This part joins a model aircraft motor to its firewall. Take z = 0 at the firewall's face, z forward along the motor's axis. The firewall has four M5 holes on a 75 mm square. The motor's stator support stands on the part's front face, flat out to radius 23.5 mm, with four M5 threads, 14 mm deep, on a 40 mm circle, each midway in angle between two firewall holes. Nothing may stand behind z = 0. A 17 mm socket, 25 mm across, must pass along the axis. On one side, midway between two firewall holes, leads cross in a strip 14 mm wide: keep the front face behind z = 5.2, and leave the strip empty beyond 32 mm from the axis. Loads: 250 N forward, 6.7 N m of torque, and 29 N m of bending in any direction. Outdoor use; 200 a year.

Bending decides the shape. With the moment along a diagonal, one firewall screw pulls 29,000 / 106 + 250 / 4 = 336 N. I mill a four-armed cross from 5 mm plate of 7075-T6, with an arm to each screw. The weakest section runs through two of the inner screw holes: 336 × 39 / 156 = 84 MPa, far below yield.

The edges between the arms curve in to 28 mm from the axis, which clears the leads and saves weight. The four inner holes are countersunk from the rear, so the heads lie flush with the firewall. The sinks are 2.45 mm deep and leave 2.55 mm of straight hole under each head. The 28 mm opening passes the socket. It comes within 0.8 mm of the countersinks at the rear face, the thinnest spot in the plate. Black anodising protects it outdoors.

The model, in CadQuery:

```python
"""Mounting cross."""

import math
import cadquery as cq

M5_CLEAR = 5.5
CROSS_T = 5
CROSS_TIP_R, CROSS_END_R, CROSS_WAIST = 60, 8, 28
CROSS_BORE = 28
FIREWALL_SQUARE = 75  # for four M5 screws
CROSS_SCREW_PCD = 40
CROSS_SINK_D = 10.4  # ISO 15065 countersink for M5
CROSS_END = (CROSS_TIP_R - CROSS_END_R) / math.sqrt(2)  # x and y of an end's centre
CROSS_WAIST_R = (CROSS_END**2 + (CROSS_END - CROSS_WAIST) ** 2 - CROSS_END_R**2) / (2 * (CROSS_END_R + CROSS_END - CROSS_WAIST))


def polar(r, degrees):
    return r * math.cos(math.radians(degrees)), r * math.sin(math.radians(degrees))


end, waist = cq.Vector(CROSS_END, CROSS_END), cq.Vector(CROSS_WAIST + CROSS_WAIST_R, 0)
blend = end + (waist - end).normalized() * CROSS_END_R
blend_r, blend_angle = blend.Length, math.degrees(math.atan2(blend.y, blend.x))

outline = cq.Workplane("XY").moveTo(*polar(blend_r, -blend_angle))
for turn in range(0, 360, 90):
    outline = (
        outline
        .threePointArc(polar(CROSS_WAIST, turn), polar(blend_r, turn + blend_angle))
        .threePointArc(polar(CROSS_TIP_R, turn + 45), polar(blend_r, turn + 90 - blend_angle))
    )

cross = (
    outline.close()
    .moveTo(0, 0)
    .circle(CROSS_BORE / 2)
    .rarray(FIREWALL_SQUARE, FIREWALL_SQUARE, 2, 2)
    .circle(M5_CLEAR / 2)
    .extrude(CROSS_T)
    .copyWorkplane(cq.Workplane("YX"))
    .polarArray(CROSS_SCREW_PCD / 2, 0, 360, 4)
    .cskHole(M5_CLEAR, CROSS_SINK_D, 90)
)

result = cross
```
